This is the body of a small indoor teaching robot; 50 a year. Datum: x forward from the wheel axis, y left from the middle, z up from the floor, in mm.

- Two servos, outputs facing outward at x 0, z 33.5, ears seated at y ±40. Case 40.4 × 20, x −30.2 to 10.2, 26.7 deep. M3 screws at x −34 and 14, z 28.5 and 38.5; no spanner fits inside. A lead boot 4.2 wide projects 5 forward.
- Ball, 29 diameter, 28 wide, on an M4 × 40 screw at x 81.5, z 14.5.
- Controller posts, M3, standing at z 47.15: (27.62, −28.04), (55.56, −28.04), (22.54, 24.03), (70.80, 22.76).
- A later servo of the same size is tilted in from above, lead first, and stands on its own 3 mm spacers, centred at x −10, y 0, holes 48 × 10.
- Battery holder below z 22.5, 62 wide, x −30 to 28. Its two wires, 1.2 thick, pass up through the deck with a plug 6.9 × 5.9.
- Servo plugs, 7.6 × 2.5, pass up under the controller.
- Loads: 50 N down at x 46.7; 30 N sideways on the ball at the floor.

The controller stands above and the servos, ball and battery sit below, so I make a tray, open below and at the tail: a 3.3 mm deck with 3 mm walls. Fifty a year won't pay for a mould. It is printed in PLA, deck on the bed, with supports in the servo windows.

The windows are 41 × 20.7 mm, 0.3 mm or more clear all round, with a notch for the lead's boot. Pockets 5.7 mm across and 1.5 mm deep hold the M3 nuts, so only a screwdriver is needed.

Ahead of the servos the sides taper to a 36 mm nose. Two lugs, 3.5 mm thick and 29 mm apart, leave the ball 0.5 mm a side. From 6 mm above the axle, solid filling backs them. A knock at the floor presses the lower edge of the ball's flat on a lug, 9.8 mm below that: 294/39 = 7.5 MPa. The left lug has a pocket for the axle's nut.

The deck has a 41.5 × 20.7 mm opening for the later servo and a 10 mm hole that passes the plugs' 8 mm diagonal. Until the later servo is fitted, the battery's wires use its opening. It leaves 1.1 mm there at most, too little for a 1.2 mm wire, so they must first be moved to the 10 mm hole, with the controller off and their plug, 9.1 mm across its diagonal, passed before the servos'.

CAD program (build123d, mm):

```python
"""Chassis."""

import math
from build123d import *

UP = (Align.CENTER, Align.CENTER, Align.MIN)
DOWN = (Align.CENTER, Align.CENTER, Align.MAX)
SIDES = (1, -1)  # left, right
LEAD_IN = 0.4
CLEAR = {2.5: 2.9, 3: 3.4, 4: 4.5}  # ISO 273 clearance holes
TYRE_D = 67
AXLE_Z = TYRE_D / 2
SERVO_MID = -10  # middle of the case from the output's axis
EAR_PITCH = (48, 10)
EAR_HOLES = [(SERVO_MID + i * EAR_PITCH[0] / 2, j * EAR_PITCH[1] / 2) for i in SIDES for j in SIDES]
TAIL_X, KNEE_X, NOSE_X = -42, 53, 91
BODY_W, NOSE_W = 80, 36
WALL, DECK_T, BODY_H = 3, 3.3, 30.6
WINDOW_L, WINDOW_H = 41, 20.7  # standard servo; its lower face is printed on supports
NOTCH_W, NOTCH_TO = 4.6, 15.6  # lets the lead's boot pass, under the servo's ear
TRAP_FLATS, TRAP_DEEP = 5.7, 1.5  # a pocket inside the wall keeps each servo nut from turning, as no spanner has room there
UNDER_Z = AXLE_Z + WINDOW_H / 2
DECK_Z = UNDER_Z + DECK_T
SKIRT_Z = DECK_Z - BODY_H
BED_CHAMFER = 0.3
SCANNER_X, SCANNER_L = -10, 41.5  # a third standard servo, not fitted here, is tilted in, boot first; its own 3 mm spacers under the ears keep it off the AA holder
CABLE_HOLE, CABLE_HOLE_D = (34, 5), 10  # under the controller
LUG_R, LUG_T, SCALLOP_R = 9.5, 3.5, 6
POCKET_FLATS, POCKET_DEEP = 7.3, 1.8  # holds the axle's M4 nut in the left lug
FORK_FILL_X = 74.2  # from here on the room between lugs and facets is solid
GABLE_EAVES, GABLE_RIDGE = 26, 35
LUG_GAP = NOSE_W - 2 * LUG_T
BALL_D = 29
BALL_X, BALL_Z = NOSE_X - LUG_R, BALL_D / 2
UNO_X, UNO_Y = 20, 38


def uno(along, across):
    """A place of the Uno R3 standard (from the USB end, from the power edge) in the boards' coordinates."""
    return (across, UNO_Y - along)


NUT_POSTS = [uno(66.04, 7.62), uno(66.04, 35.56)]
REVERSED_POST, LOCATING_POST = uno(13.97, 2.54), uno(15.24, 50.8)
STUD_POSTS = [*NUT_POSTS, LOCATING_POST]
POSTS = [*STUD_POSTS, REVERSED_POST]
PITCH = 2.54


def row(count, pitch=PITCH):
    return [(k - (count - 1) / 2) * pitch for k in range(count)]


def servo_place(side):
    return Location((0, side * BODY_W / 2, AXLE_Z), (-90 * side, 0, 0))


half, nose = BODY_W / 2, NOSE_W / 2
facet = math.atan2(half - nose, NOSE_X - KNEE_X)
knee_in = KNEE_X - WALL * math.tan(facet / 2)
nose_in = half - WALL - (FORK_FILL_X - knee_in) * math.tan(facet)
with BuildPart() as chassis:
    with BuildSketch(Plane.XY.offset(SKIRT_Z)):
        Polygon((TAIL_X, -half), (KNEE_X, -half), (NOSE_X, -nose), (NOSE_X, nose), (KNEE_X, half), (TAIL_X, half), align=None)
    extrude(amount=BODY_H)
    chamfer(chassis.edges().group_by(Axis.Z)[-1], BED_CHAMFER)
    with BuildSketch(Plane.XY.offset(SKIRT_Z)):  # the tray is open below and at the tail
        Polygon((TAIL_X, WALL - half), (knee_in, WALL - half), (FORK_FILL_X, -nose_in), (FORK_FILL_X, nose_in), (knee_in, half - WALL), (TAIL_X, half - WALL), align=None)
    extrude(amount=UNDER_Z - SKIRT_Z, mode=Mode.SUBTRACT)
    with BuildSketch(Plane.XZ):  # the block of the ball's fork
        with Locations((BALL_X, BALL_Z)):
            Circle(LUG_R)
            Rectangle(2 * LUG_R, UNDER_Z - BALL_Z, align=(Align.CENTER, Align.MIN))
    extrude(amount=nose, both=True)
    with BuildSketch(Plane.YZ.offset(BALL_X)):  # gabled room for the ball
        Polygon((-LUG_GAP / 2, 0), (LUG_GAP / 2, 0), (LUG_GAP / 2, GABLE_EAVES), (0, GABLE_RIDGE), (-LUG_GAP / 2, GABLE_EAVES), align=None)
    extrude(amount=LUG_R, both=True, mode=Mode.SUBTRACT)
    for side in SIDES:
        with Locations(Location((BALL_X, side * nose, BALL_Z), (-90 * side, 0, 0))):
            Cylinder(SCALLOP_R, half - nose, align=UP, mode=Mode.SUBTRACT)  # room for the axle's head and nut
            CounterSinkHole(CLEAR[4] / 2, CLEAR[4] / 2 + LEAD_IN, LUG_T, 90)
        with BuildSketch(Plane(servo_place(side))):
            with Locations((SERVO_MID, 0)):
                Rectangle(WINDOW_L, WINDOW_H)
        extrude(amount=-WALL, mode=Mode.SUBTRACT)
        mouth = chassis.edges(Select.LAST).filter_by_position(Axis.Y, side * half - 0.01, side * half + 0.01)
        chamfer(mouth, LEAD_IN)
        with Locations(servo_place(side)):
            Box(NOTCH_TO, NOTCH_W, WALL, align=(Align.MIN, Align.CENTER, Align.MAX), mode=Mode.SUBTRACT)
            with Locations(*EAR_HOLES):
                Cylinder(CLEAR[3] / 2, WALL, align=DOWN, mode=Mode.SUBTRACT)
        with BuildSketch(Plane(servo_place(side)).offset(-WALL)):  # nut pockets, open toward the window
            with Locations(*EAR_HOLES):
                RegularPolygon(TRAP_FLATS / 2, 6, major_radius=False, rotation=30)
            with Locations(*[(SERVO_MID, y) for y in row(2, EAR_PITCH[1])]):
                Rectangle(EAR_PITCH[0], TRAP_FLATS * math.tan(math.radians(30)))
        extrude(amount=TRAP_DEEP, mode=Mode.SUBTRACT)
    with BuildSketch(Plane.XZ.offset(-nose)):
        with Locations((BALL_X, BALL_Z)):
            RegularPolygon(POCKET_FLATS / 2, 6, major_radius=False)
    extrude(amount=POCKET_DEEP, mode=Mode.SUBTRACT)
    with BuildSketch(Plane.XY.offset(DECK_Z)):
        with Locations((SCANNER_X, 0)):  # for the later servo; until it is fitted, the battery's wires pass here
            Rectangle(SCANNER_L, WINDOW_H)
        with Locations(CABLE_HOLE):
            Circle(CABLE_HOLE_D / 2)
    extrude(amount=-DECK_T, mode=Mode.SUBTRACT)
    levels = chassis.edges(Select.LAST).group_by(Axis.Z)
    chamfer(levels[0] + levels[-1], LEAD_IN)
    with BuildSketch(Plane.XY.offset(DECK_Z)):
        with Locations((SCANNER_X, 0)):
            with GridLocations(*EAR_PITCH, 2, 2):
                Circle(CLEAR[3] / 2)
        with Locations(*[(UNO_X + x, y) for x, y in POSTS]):  # Uno R3 hole pattern
            Circle(CLEAR[3] / 2)
    extrude(amount=-DECK_T, mode=Mode.SUBTRACT)

result = chassis.part
```
